- Body and arms of a small racing quadcopter; 100 a year; sun, hot cars, grass.
- Datum: floor under the motors' centre; x left, y aft, z up, mm.
- Motors: (±59, ±42.5), feet at z 23, four M2 on a 9 circle; 3.2 shaft clip beneath; leads run inward.
- Belly plate: 45 wide, top at z 2; M2 screws at (±19, −57.6), (±19, 34.5).
- Board stack: M2, 20 x 20 about (0, −17), top z 14.6; largest board 39 x 37; USB faces +x.
- Transmitter: 27 square, same pattern about (0, 20), top z 14.6.
- Camera box on z 23: screws (±12.2, −38.5) from above, (±12.2, −59) from below. Its 18.4-wide camera swings 12.5 about y −53, z 30.
- Battery straps: 10 x 1.5, through x ±15.9 at y −16.5 and 17.5.
- Battery leads and 3.2 antenna leave at y 38.
- Load: 30 N down on any motor.

The motor feet and the camera box both sit at z 23, so I make that one flat face and print the frame on it in ASA, which stands sun and hot cars. The layers then run along the arms.

Each arm is two struts 4 mm wide, with the motor leads entering between them. The knock gives 30 x 28 = 840 N mm at the root. Two struts 9.8 mm deep carry it at 6.6 MPa, against about 35 MPa for the print. They thin toward the pads, where the moment fades.

The hull is a tub with 1.5 mm walls, 42 mm wide inside for the 39 mm board. A ring bulkhead ties the front arms together; a kneed beam ties the rear ones and leaves the floor clear for leads. Bosses hang from the deck to z 14.6 and take heat-set inserts for the stack. The strap slots are 20 mm long, so the straps can shift with the pack, though only by 4 mm in front, between the stack's bosses, and 5.4 mm behind, between the transmitter's posts. A well in the deck clears the swinging camera.

The part in CadQuery (millimetres):

```python
"""Frame."""

import math
import cadquery as cq

MOTOR_X, MOTOR_Y = 59, 42.5
DECK = 23
SIDES = (1, -1)
HULL_X, TAIL_Y, WALL, DECK_T, EDGE = 22.5, 38, 1.5, 1.4, 0.6
PAD_R, PAD_INBOARD, STRUT_W = 9, 7.8, 4
LEAD_SWEEP, REAR_SWEEP, TAIL_SWEEP = 20.5, 34, 20
NOSE_R, ROOT_R, TAIL_R = 10, 5, 8
ROOT_X, ROOT_DEPTH, TIP_DEPTH = 31, 9.8, 4.2
CHIN_Z, CHIN_SETBACK = 14, 3.6
CHIN_RIB_Y, CHIN_RIB_H = -61.5, 2.5
RIB_T, BULKHEAD_Y, BULKHEAD_WINDOW, BULKHEAD_R = 1.6, -38.5, (11.5, 35, 13), 5  # the window's z, width and height
BEAM_Y, BEAM_T, BEAM_H, KNEE_W, KNEE_H = 8.3, 2.2, 3, 6, 13
DOUBLER_YS, DOUBLER_T, DOUBLER_W, DOUBLER_L = (-32.5, -8.5), 1, 10, 10
SIDE_WINDOW = (-17, 13, 22, 12.5)  # y, z, length, height
ARM_PORTS = [(-46, 13, 13, 12.5), (23, 13.5, 14, 11.5)]
WINDOW_R = 3
SLOT_X, SLOT_YS, SLOT_L, SLOT_W = 15.9, (-20, 19), 20, 2.6
CAMERA_WELLS = [(-52.5, 19.6, 21), (-43.5, 14, 8)]  # y, width, length
DECK_HOLES = [(-17, 13, 24), (17.5, 15, 8)]  # y, width, length; they lighten the deck under the battery
LEAD_PORT = (3, 10.6, 6, 6.4)
SEAT_T, SEAT_D, SEAT_COVE, CLIP_RELIEF_D = 3.2, 14.6, 3, 4.5
BOSS_D = 6
INSERT_D = 3
INSERT_HOLE = 5.5
POST_D, PILOT_D, PILOT_L = 4.6, 1.7, 6  # for thread-forming screws
M2_CLEAR = 2.2
PLATE_T = 2
PLATE_SCREWS = [(s * x, y) for x, y in ((19, -57.6), (19, 34.5)) for s in SIDES]
BOX_SCREWS = [(s * 12.2, -38.5) for s in SIDES]
NOSE_SCREWS, NOSE_GRIP = [(s * 12.2, -59) for s in SIDES], 3.2  # from inside the hull
FOOT_PCD = 9  # four M2 on a 9 mm circle, the standard foot of 11 mm motors
LEAD_ANGLES = {-1: 180, 1: 210}  # front and rear, on the left side
STACK_Y = -17
STACK_PITCH = 20
ESC_T = 1.6
ESC_Z = 6
FC_T = 1
SPACER_H = 4
GROMMET_LIP = 1
FC_Z = ESC_Z + ESC_T + SPACER_H + GROMMET_LIP
STACK_TOP = FC_Z + FC_T + GROMMET_LIP
STACK_HOLES = [(s * STACK_PITCH / 2, t * STACK_PITCH / 2) for s in SIDES for t in SIDES]
VTX_Y = 20
ANTENNA_ROOT, ANTENNA_YAW, ANTENNA_RISE, ANTENNA_D = (-4, TAIL_Y, 18.5), 27, 6.5, 3.2


def cos(a):
    return math.cos(math.radians(a))


def tan(a):
    return math.tan(math.radians(a))


def rounded(corners):
    """A sketch from corners (x, y, radius)."""
    points = [(x, y) for x, y, r in corners]
    sketch = cq.Sketch().polygon(points + points[:1])
    for x, y, r in corners:
        if r:
            sketch = sketch.vertices(cq.NearestToPointSelector((x, y, 0))).fillet(r).reset()
    return sketch


def rounded_rect(width, height, r):
    return cq.Sketch().rect(width, height).vertices().fillet(r).reset()


def both_sides(half):
    """The corners of one side, and back along the other."""
    return half + [(-x, y, r) for x, y, r in reversed(half) if x]


def strut_y(x, end, sweep, side, inset=0):
    """Where a strut's edge lies at x. It leaves the pad of that end along a tangent, ahead of the motor (side -1) or behind it (1)."""
    return end * MOTOR_Y + (x - MOTOR_X) * tan(sweep) + side * (PAD_R - inset) / cos(sweep)


def strut_depth(x):
    return ROOT_DEPTH + (TIP_DEPTH - ROOT_DEPTH) * (x - ROOT_X) / (MOTOR_X + PAD_R - ROOT_X)


ARM_SWEEPS = {-1: (LEAD_SWEEP, 0), 1: (REAR_SWEEP, TAIL_SWEEP)}


def arm_tip(end):
    """Where the outer edges of an arm's two struts would meet."""
    ahead, behind = ARM_SWEEPS[end]
    x = MOTOR_X + PAD_R * (1 / cos(ahead) + 1 / cos(behind)) / (tan(ahead) - tan(behind))
    return x, strut_y(x, end, ahead, -1), PAD_R


def frame_plan():
    tail_x = MOTOR_X - (strut_y(MOTOR_X, 1, TAIL_SWEEP, 1) - TAIL_Y) / tan(TAIL_SWEEP)
    return rounded(both_sides([(0, strut_y(0, -1, LEAD_SWEEP, -1), NOSE_R), arm_tip(-1), (HULL_X, PAD_R - MOTOR_Y, ROOT_R),
                               (HULL_X, strut_y(HULL_X, 1, REAR_SWEEP, -1), ROOT_R), arm_tip(1), (tail_x, TAIL_Y, TAIL_R)]))


def arm_opening(side, end):
    ahead, behind = ARM_SWEEPS[end]
    outer_x = MOTOR_X - PAD_INBOARD
    slant = 2 * (end > 0)
    corners = [(HULL_X, ahead, -1, 6 if end < 0 else 2.5), (outer_x + slant, ahead, -1, 3), (outer_x - slant, behind, 1, 3), (HULL_X, behind, 1, 5)]
    return rounded([(side * x, strut_y(x, end, sweep, edge, STRUT_W), r) for x, sweep, edge, r in corners])


def seat_relief(side, end):
    """The room under a pad, between its struts; it runs into them with a cove."""
    ahead, behind = ARM_SWEEPS[end]
    corners = [(MOTOR_X - 20, ahead, -1), (MOTOR_X, ahead, -1), (MOTOR_X, behind, 1), (MOTOR_X - 20, behind, 1)]
    return (
        cq.Workplane("XY", origin=(0, 0, DECK - SEAT_T))
        .polyline([(side * x, strut_y(x, end, sweep, edge, STRUT_W + 0.1)) for x, sweep, edge in corners])
        .close()
        .extrude(-ROOT_DEPTH)
        .faces(">Z")
        .edges("not |Y")
        .fillet(SEAT_COVE)
    )


def hull_plan(inset=0, setback=0, r=1):
    x, nose = HULL_X - inset, lambda x: strut_y(x, -1, LEAD_SWEEP, -1, inset) + setback
    return rounded(both_sides([(0, nose(0), NOSE_R - inset), (x, nose(x), r), (x, TAIL_Y - inset, r)]))


def corner_block(x, y, end, d):
    """The plan of a boss that runs from a screw into the side wall and into the wall of that end."""
    x0, y0, x1, y1 = x - math.copysign(d / 2, x), y - end * d / 2, x + math.copysign(15, x), y + end * 15
    return rounded([(x0, y0, d / 2), (x1, y0, 0), (x1, y1, 0), (x0, y1, 0)])


def motor_place(side, end):
    """A motor's foot, with its leads along +x."""
    angle = LEAD_ANGLES[end] if side > 0 else 180 - LEAD_ANGLES[end]
    return cq.Location((side * MOTOR_X, end * MOTOR_Y, DECK), (0, 0, 1), angle)


def cylinders(points, z, d, height):
    """Upright cylinders that stand on z."""
    return cq.Workplane("XY", origin=(0, 0, z)).pushPoints(points).circle(d / 2).extrude(height)


ANTENNA_PLACE = (
    cq.Location(ANTENNA_ROOT)
    * cq.Location((0, 0, 0), (0, 0, 1), -ANTENNA_YAW)
    * cq.Location((0, 0, 0), (1, 0, 0), ANTENNA_RISE - 90)
)


def make_room():
    """The space inside the hull."""
    ceiling = DECK - DECK_T
    sections = [hull_plan(WALL, back).moved(cq.Location((0, 0, z))) for z, back in ((PLATE_T, CHIN_SETBACK), (CHIN_Z, 0), (ceiling, 0))]
    room = cq.Workplane("XY").placeSketch(*sections).loft(ruled=True)
    # Corner blocks for the plate's screws stay, and taper into the side walls
    top = PLATE_T + INSERT_HOLE + 1
    for x, y in PLATE_SCREWS:
        block = corner_block(x, y, math.copysign(1, y), BOSS_D)
        sections = [block.moved(cq.Location((math.copysign(out, x), 0, z))) for z, out in ((0, 0), (top, 0), (top + BOSS_D, BOSS_D))]
        room = room.cut(cq.Workplane("XY").placeSketch(*sections).loft(ruled=True))
    # A rib in the chin takes the push of the front struts
    room = room.cut(
        cq.Workplane("XY", origin=(0, CHIN_RIB_Y - 15, PLATE_T)).box(2 * HULL_X, 15, CHIN_RIB_H, centered=(True, False, False))
    )
    # A ring bulkhead carries the front arms across the hull, and ties in the camera box's bosses
    window = (
        cq.Workplane("XZ", origin=(0, BULKHEAD_Y, BULKHEAD_WINDOW[0]))
        .placeSketch(rounded_rect(*BULKHEAD_WINDOW[1:], BULKHEAD_R))
        .extrude(RIB_T, both=True)
    )
    bulkhead = cq.Workplane("XZ", origin=(0, BULKHEAD_Y, 0)).rect(2 * HULL_X, 2 * DECK).extrude(RIB_T / 2, both=True).cut(window)
    room = room.cut(bulkhead)
    # A beam with two knees does so for the rear arms, and leaves the floor free for the leads
    beam = rounded(both_sides([(HULL_X, DECK, 0), (HULL_X, ceiling - BEAM_H - KNEE_H, 0), (HULL_X - WALL - KNEE_W, ceiling - BEAM_H, 3)]))
    room = room.cut(cq.Workplane("XZ", origin=(0, BEAM_Y, 0)).placeSketch(beam).extrude(BEAM_T / 2, both=True))
    # The deck is doubled round the ends of the front strap's slots
    room = room.cut(
        cq.Workplane("XY", origin=(0, 0, ceiling))
        .pushPoints([(s * (HULL_X - WALL - DOUBLER_W / 2 + 0.5), y) for s in SIDES for y in DOUBLER_YS])
        .rect(DOUBLER_W + 1, DOUBLER_L)
        .extrude(-DOUBLER_T)
    )
    # The seats of the nose screws run into the side walls
    return room.cut(
        cq.Workplane("XY", origin=(0, 0, DECK))
        .pushPoints([(x + math.copysign(HULL_X / 2 - POST_D / 2, x), y) for x, y in NOSE_SCREWS])
        .rect(HULL_X, POST_D)
        .extrude(-NOSE_GRIP)
    )


def make_frame():
    ceiling, reach = DECK - DECK_T, MOTOR_X + PAD_R + 2
    # Deck, struts and pads in plan
    base = cq.Workplane("XY", origin=(0, 0, PLATE_T))
    frame = base.placeSketch(frame_plan()).extrude(DECK - PLATE_T)
    for s in SIDES:
        for e in SIDES:
            opening = cq.Workplane("XY", origin=(0, 0, PLATE_T)).placeSketch(arm_opening(s, e)).extrude(DECK - PLATE_T)
            frame = frame.cut(opening)
    frame = frame.faces(">Z").edges().chamfer(EDGE)
    # The struts sweep out of the hull and thin toward the pads
    under = (
        cq.Workplane("XZ")
        .moveTo(HULL_X, 4.5)
        .threePointArc((HULL_X + 3, 10), (ROOT_X, DECK - ROOT_DEPTH))
        .lineTo(reach, DECK - strut_depth(reach))
        .lineTo(reach, 0)
        .lineTo(HULL_X, 0)
        .close()
        .extrude(100, both=True)
    )
    frame = frame.cut(under).cut(under.mirror("YZ"))
    # Raked chin
    nose = lambda x: strut_y(x, -1, LEAD_SWEEP, -1) + CHIN_SETBACK
    chin = rounded(both_sides([(0, nose(0), NOSE_R), (reach, nose(reach), 0), (reach, -100, 0)])).faces().val()
    rake = cq.Vector(0, -CHIN_SETBACK, CHIN_Z - PLATE_T)
    chin = cq.Solid.extrudeLinear(chin.moved(cq.Location((0, 0, PLATE_T))), rake * 1.5)
    frame = frame.cut(cq.Workplane(obj=chin))
    # The hull is open below
    frame = frame.cut(make_room())
    for y, z, length, height in [SIDE_WINDOW, *ARM_PORTS]:
        frame = frame.cut(
            cq.Workplane("YZ", origin=(0, y, z)).placeSketch(rounded_rect(length, height, WINDOW_R)).extrude(HULL_X + 1.2, both=True)
        )
    frame = frame.cut(
        cq.Workplane("XZ", origin=(LEAD_PORT[0], TAIL_Y, LEAD_PORT[1])).placeSketch(rounded_rect(*LEAD_PORT[2:], 2)).extrude(WALL + 1)
    )
    # Posts for the video transmitter
    posts = [(x, y + VTX_Y) for x, y in STACK_HOLES]
    frame = frame.union(cylinders(posts, STACK_TOP, POST_D, ceiling - STACK_TOP))
    frame = frame.cut(cylinders(posts, STACK_TOP, PILOT_D, PILOT_L))
    # Bosses for the stack, the camera box and the antenna
    stack = [(x, y + STACK_Y) for x, y in STACK_HOLES]
    for places, foot in ((stack, STACK_TOP), (BOX_SCREWS, DECK - INSERT_HOLE - 1)):
        frame = frame.union(cylinders(places, foot, BOSS_D, ceiling - foot))
    frame = frame.union(
        cq.Workplane("XY", origin=(ANTENNA_ROOT[0] - 1, TAIL_Y - WALL - 2.5, ceiling - 6.5)).box(7, 2.5, 6.5, centered=(True, False, False))
    )
    for places, foot in ((PLATE_SCREWS, PLATE_T), (stack, STACK_TOP), (BOX_SCREWS, DECK - INSERT_HOLE)):
        frame = frame.cut(cylinders(places, foot, INSERT_D, INSERT_HOLE))
    frame = frame.cut(cq.Workplane(cq.Plane(ANTENNA_PLACE)).circle(ANTENNA_D / 2 + 0.2).extrude(14 / 2, both=True))
    # Strap slots, camera well, lightening holes and the holes of the nose screws
    frame = frame.cut(
        cq.Workplane("XY", origin=(0, 0, DECK))
        .pushPoints([(s * SLOT_X, y) for s in SIDES for y in SLOT_YS])
        .slot2D(SLOT_L, SLOT_W, 90)
        .extrude(-NOSE_GRIP)
    )
    for y, width, length in CAMERA_WELLS + DECK_HOLES:
        frame = frame.cut(cq.Workplane("XY", origin=(0, y, DECK)).placeSketch(rounded_rect(width, length, 2)).extrude(-NOSE_GRIP))
    frame = frame.cut(cylinders(NOSE_SCREWS, DECK - NOSE_GRIP, M2_CLEAR, NOSE_GRIP))
    # Motor seats: the pads are thin between the struts
    for s in SIDES:
        for e in SIDES:
            seat = cq.Plane(motor_place(s, e) * cq.Location((0, 0, -SEAT_T)))
            frame = (
                frame.cut(seat_relief(s, e))
                .cut(cq.Workplane(seat).circle(SEAT_D / 2).extrude(-ROOT_DEPTH))
                .cut(cq.Workplane(seat).circle(CLIP_RELIEF_D / 2).extrude(SEAT_T))
                .cut(cq.Workplane(seat).polarArray(FOOT_PCD / 2, 45, 360, 4).circle(M2_CLEAR / 2).extrude(SEAT_T))
            )
    return frame


result = make_frame()
```
